At the top of a cable ramp, this piece turns fibre cords from a 45-degree climb to level, nowhere below 40 mm radius. Both ends carry our channel section, measured from the middle of the underside: 240 mm wide and 100 mm deep inside, a 3 mm floor, walls leaning out 1 degree. T-slots sit 88 mm either side below and 78.5 mm up each wall, 22.6 mm wide, 12.5 mm high, with an 11 mm opening and 17 x 5 mm behind the lips. Joining pieces reach 32 mm inside, tapering 0.6 degrees. Their screw points stop 1.3 mm below the outer face, 10 mm from the end. Its underside may take 140 mm of the run. Hung by its level end, it sees 11 N m there. A cover will snap on later. Our mould slides move only along the mould's axes. UL 94 V-0; 6,000 a year.

The cords' tightest radius is the crowned floor's: 48 mm at the underside plus 3.3 mm gives 51.3 mm. With 49 mm of straight at each end, the joining pieces stay clear of the bend, and the underside takes 118 mm of the run.

It is one injection moulding in high-impact rigid PVC, which resists flame cheaply. The mould opens along the middle of the bend, which puts the T-slots 22.5 degrees off its axes. Loose cores form them and are drawn by hand, so the slots taper inward. The rails' inner ends slant 25 degrees, which leaves 2.5 degrees of draft along the pull.

The 11 N m puts about 70 N on each wall slot. Conical seats, 1.5 mm deep in the wall, receive the screw points and keep steel out of the cord space. The upper wall rail continues round the bend as a flange. A window in it, under a small catch, takes the cover's tab.

CAD program (FreeCAD, mm):

```python
"""Down elbow."""

from math import cos, degrees, radians, sin, tan
import FreeCAD as App
import Part
from FreeCAD import Vector

WIDTH, HEIGHT, WALL = 246, 103, 3.3  # the wall tapers to 3 at the mouths
CORNER = 15
RIM, RIM_R = 2.3, 0.7  # the wall's top edge
BEND = 45
DRAFT, LEAN = 0.6, 1  # of ribs and cores, and of the walls
SLOPE, WALL_SLOPE = tan(radians(DRAFT)), tan(radians(LEAN))
SINK = 1  # how far a rib is drawn into the wall that carries it
FLOOR_SLOT_X, WALL_SLOT_Y = 88, 78.5
RAIL_W, RAIL_H, RAIL_R, LIP_GAP = 22.6, 12.5, 1, 11
TRACK_W = 17  # behind the lips
GROOVE, TRACK = (0.5, 3), (4.8, 9.8)  # levels of the grooves under and over the inner ribs, at the mouth
SEAT_Z = 10  # from the mouth to the seat for a hand screw's point; both ends have them alike
SEAT_D, SEAT_LEVEL, SEAT_ANGLE = 1.6, -1.5, 25  # its bottom, and its flank
RADIUS, STRAIGHT, FLOOR_RAIL, WALL_RAIL, SLANT = -48, 49, 40, 35, 25
KEEL_W, KEEL_H = 2, 3  # low ribs from rail to rail
WINDOW_W, WINDOW_L, WINDOW_LEVEL = 5, 16, 0.6
CATCH_OUT, CATCH_W, CATCH_H, CATCH_Y = 4, 4, 8, 88.5
EJECTOR_D, EJECTOR_DEEP, EJECTOR_X, EJECTOR_ANGLE = 10, 0.2, 103, 17
GATE_PAD_D, GATE_PAD_H = 13, 1.2
SPOT_D, SPOT_ANGLE = 6.5, 118  # a drill takes the sprue out of its pad
PLAY = 0.25  # the flange's lip thins by this much toward its edge
LINER_L = 84  # a joining piece's length inside the channel, from end to end
SPINE_L = 20  # the gap that it keeps between two channel ends
X, Y, Z = Vector(1, 0, 0), Vector(0, 1, 0), Vector(0, 0, 1)
HALF_TURN = App.Placement(Vector(), Y, 180)
SIDES = (1, -1)
REACH = (LINER_L - SPINE_L) / 2  # of a joining piece into an elbow
MOUTH_IN = REACH * SLOPE - WALL  # an elbow's end widens by the joining piece's draft, so that the piece lies on it


def wall_x(y, level=0):
    return WIDTH / 2 + level + y * WALL_SLOPE


def shift(x, y, z):
    return App.Placement(Vector(x, y, z), App.Rotation())


def on_floor(x):
    """A place in the section, under the floor, with its y pointing outward."""
    return App.Placement(Vector(x, 0, 0), Z, 180)


def on_wall(y, side=1):
    """The same on a wall, level with the foot of its T-slot."""
    return App.Placement(Vector(side * wall_x(WALL_SLOT_Y), y, 0), Z, -side * 90)


FLOOR_SLOTS = [on_floor(side * FLOOR_SLOT_X) for side in SIDES]
WALL_SLOTS = [on_wall(WALL_SLOT_Y, side) for side in SIDES]
SLOTS = WALL_SLOTS + FLOOR_SLOTS


def outline(corners):
    """A closed wire around corners, each given as x, y and its radius."""
    points = [Vector(x, y, 0) for x, y, _ in corners]
    joints = []  # where each corner starts, its arc's middle, and where it ends
    for i, (_, _, radius) in enumerate(corners):
        corner = points[i]
        if not radius:
            joints.append((corner, None, corner))
            continue
        before = (points[i - 1] - corner).normalize()
        after = (points[(i + 1) % len(points)] - corner).normalize()
        half = before.getAngle(after) / 2
        reach = radius / tan(half)
        middle = corner + (before + after).normalize() * (radius / sin(half) - radius)
        joints.append((corner + before * reach, middle, corner + after * reach))
    edges = []
    for i, (start, middle, end) in enumerate(joints):
        edges.append(Part.LineSegment(joints[i - 1][2], start).toShape())
        if middle is not None:
            edges.append(Part.Arc(start, middle, end).toShape())
    return Part.Wire(edges)


def strip(width, low, high, slope=0, foot_r=0, top_r=0):
    """A rectangle between two levels, or a trapezoid that has the width at level 0."""
    foot, top = width / 2 - low * slope, width / 2 - high * slope
    return outline([(-foot, low, foot_r), (foot, low, foot_r), (top, high, top_r), (-top, high, top_r)])


def trough(level, top, inset=0):
    """The channel's outline at a level, filled up to top."""
    width = WIDTH + 2 * (level - inset / cos(radians(LEAN)))
    return strip(width, inset - level, top, -WALL_SLOPE, foot_r=CORNER + level - inset)


def narrowing(start, end, length):
    """A body along z from one outline to a smaller one, with flat sides and conical corners."""
    end = end.translated(Vector(0, 0, length))
    faces = [Part.Face(start), Part.Face(end)]
    for edge, end_edge in zip(start.Edges, end.Edges):
        a, b = edge.firstVertex().Point, edge.lastVertex().Point
        c, d = end_edge.firstVertex().Point, end_edge.lastVertex().Point
        if isinstance(edge.Curve, Part.Circle):
            angle = degrees(edge.Length / edge.Curve.Radius)
            faces.append(Part.LineSegment(a, c).toShape().revolve(edge.Curve.Center, Z, angle))
        else:
            faces.append(Part.Face(Part.makePolygon([a, b, d, c, a])))
    return Part.makeSolid(Part.Shell(faces))


def funnel(level, length):
    """The channel's room, narrowing along z from a level."""
    top = HEIGHT + length
    return narrowing(trough(level, top), trough(level, top, length * SLOPE), length)


def round_bend(angle):
    """The section's place, so many degrees before the middle of the bend."""
    return App.Placement(Vector(), App.Rotation(X, -angle), Vector(0, RADIUS, 0))


def mouth():
    """An end face, with z pointing into the elbow."""
    return round_bend(BEND / 2) * shift(0, 0, -STRAIGHT)


def moved(shape, place):
    shape = shape.copy()
    shape.Placement = place * shape.Placement
    return shape


def placed(body, places):
    """Copies of a body at some places."""
    return [moved(body, place) for place in places]


def both_sides(body):
    return [body, body.mirror(Vector(), X)]


def swept(*sections):
    """Sections carried from end to end: straight, bend, straight."""
    bodies = []
    for section in sections:
        face = Part.Face(section)
        straight = face.extrude(Vector(0, 0, STRAIGHT))
        bend = moved(face, round_bend(BEND / 2)).revolve(Vector(0, RADIUS, 0), X, BEND)
        bodies += [moved(straight, mouth()), bend, moved(straight, round_bend(-BEND / 2))]
    return bodies[0].multiFuse(bodies[1:])


def cones(foot_r, top_r, height, places):
    """Cones that stand on some places, along their y."""
    return placed(Part.makeCone(foot_r, top_r, height, Vector(), Y), places)


def rail_outline():
    return strip(RAIL_W, -SINK, RAIL_H, SLOPE, top_r=RAIL_R)


def rail_pair():
    """Two rails with a T-slot between them. It narrows from the mouth, so that its core draws."""
    bar = Part.Face(rail_outline()).extrude(Vector(0, 0, STRAIGHT))
    inset = STRAIGHT * SLOPE
    for width, (low, high) in ((LIP_GAP, (GROOVE[0], RAIL_H + SINK)), (TRACK_W, GROOVE), (TRACK_W, TRACK)):
        inner_end = strip(width - 2 * inset, low + inset, high - inset)
        bar = bar.cut(narrowing(strip(width, low, high), inner_end, STRAIGHT))
    return bar


def channel_outline():
    """The floor and the walls."""
    half = [
        (wall_x(0), 0, CORNER),
        (wall_x(CATCH_Y), CATCH_Y, 0),
        (wall_x(HEIGHT, RIM - WALL), HEIGHT, RIM_R),  # the wall thins above the flange
        (wall_x(HEIGHT, -WALL), HEIGHT, RIM_R),
        (wall_x(WALL, -WALL), WALL, CORNER - WALL),
    ]
    return outline(half + [(-x, y, radius) for x, y, radius in reversed(half)])


def flange_outline():
    """The upper wall rail, with an open groove behind its lip."""
    return outline([
        (-RAIL_W / 2 - SINK * SLOPE, -SINK, 0), (-TRACK_W / 2, -SINK, 0), (-TRACK_W / 2, TRACK[1], 0),
        (-LIP_GAP / 2, TRACK[1] + PLAY, 0), (-LIP_GAP / 2, RAIL_H, 0),
        (-RAIL_W / 2 + RAIL_H * SLOPE, RAIL_H, RAIL_R),
    ])


def keel_outlines():
    places = [shift(FLOOR_SLOT_X + side * (RAIL_W + TRACK_W) / 4, 0, 0) for side in SIDES]
    return placed(strip(KEEL_W, -KEEL_H, SINK), places)


def along_rails(bar, on_walls):
    """A bar at both wall or both floor T-slots, from the mouth to the rails' inner end."""
    foot, length = (WALL_SLOT_Y - RAIL_W / 2, WALL_RAIL) if on_walls else (-RAIL_H, FLOOR_RAIL)
    beyond = moved(
        Part.makeBox(2 * WIDTH, 2 * WIDTH, HEIGHT, Vector(-WIDTH, -WIDTH, 0)),
        App.Placement(Vector(0, foot, length), X, SLANT),
    )
    return [body.cut(beyond) for body in placed(bar, WALL_SLOTS if on_walls else FLOOR_SLOTS)]


def windows(low):
    """The openings in both flanges for an optional cover's tabs, from a height upward."""
    corner = Vector(wall_x(WALL_SLOT_Y, WINDOW_LEVEL), low, -WINDOW_L / 2)
    return both_sides(Part.makeBox(WINDOW_W, HEIGHT - low, WINDOW_L, corner))


def catches():
    """The barbs over the windows, under which the tabs snap."""
    sections = []
    for y, out, width in ((CATCH_Y, CATCH_OUT, CATCH_W), (CATCH_Y + CATCH_H, 0, CATCH_W / 2)):
        section = strip(out + RIM, -width / 2, width / 2, foot_r=width / 3, top_r=width / 3)
        sections.append(moved(section, App.Placement(Vector(wall_x(y, -RIM) + (out + RIM) / 2, y, 0), X, 90)))
    return both_sides(Part.makeLoft(sections, True))


ends = [mouth(), HALF_TURN * mouth()]
rails = rail_pair()

# The middle of each seat's bottom, at both ends, with y pointing outward
seats = [end * slot * shift(0, SEAT_LEVEL, SEAT_Z) for end in ends for slot in SLOTS]

ejector_marks = [
    round_bend(step * EJECTOR_ANGLE) * shift(side * EJECTOR_X, WALL - EJECTOR_DEEP, 0)
    for step in (-1, 0, 1)
    for side in SIDES
]

ribs = both_sides(swept(moved(flange_outline(), WALL_SLOTS[0]), *keel_outlines()))
part = swept(channel_outline()).fuse(ribs).removeSplitter()
for on_walls in (True, False):
    bars = [body for bar in along_rails(rails, on_walls) for body in placed(bar, ends)]
    part = part.fuse(bars).removeSplitter()
part = (
    part.cut(placed(funnel(MOUTH_IN, STRAIGHT - SINK), ends))
    .cut(cones(SEAT_D / 2, SEAT_D / 2 + WALL * tan(radians(SEAT_ANGLE)), WALL, seats))
    .cut(windows(WALL_SLOT_Y))
    .fuse(catches())
    .cut(cones(EJECTOR_D / 2, EJECTOR_D / 2 + SINK / 2, SINK, ejector_marks))
)

# the sprue's pad, and the spot where the sprue was
pad = Part.makeCylinder(GATE_PAD_D / 2, SINK + GATE_PAD_H, Vector(0, -GATE_PAD_H, 0), Y)
spot = Part.makeCone(SPOT_D / 2, 0, SPOT_D / 2 / tan(radians(SPOT_ANGLE / 2)), Vector(0, -GATE_PAD_H, 0), Y)

result = part.fuse(pad).cut(spot).removeSplitter()
Part.show(result)
```
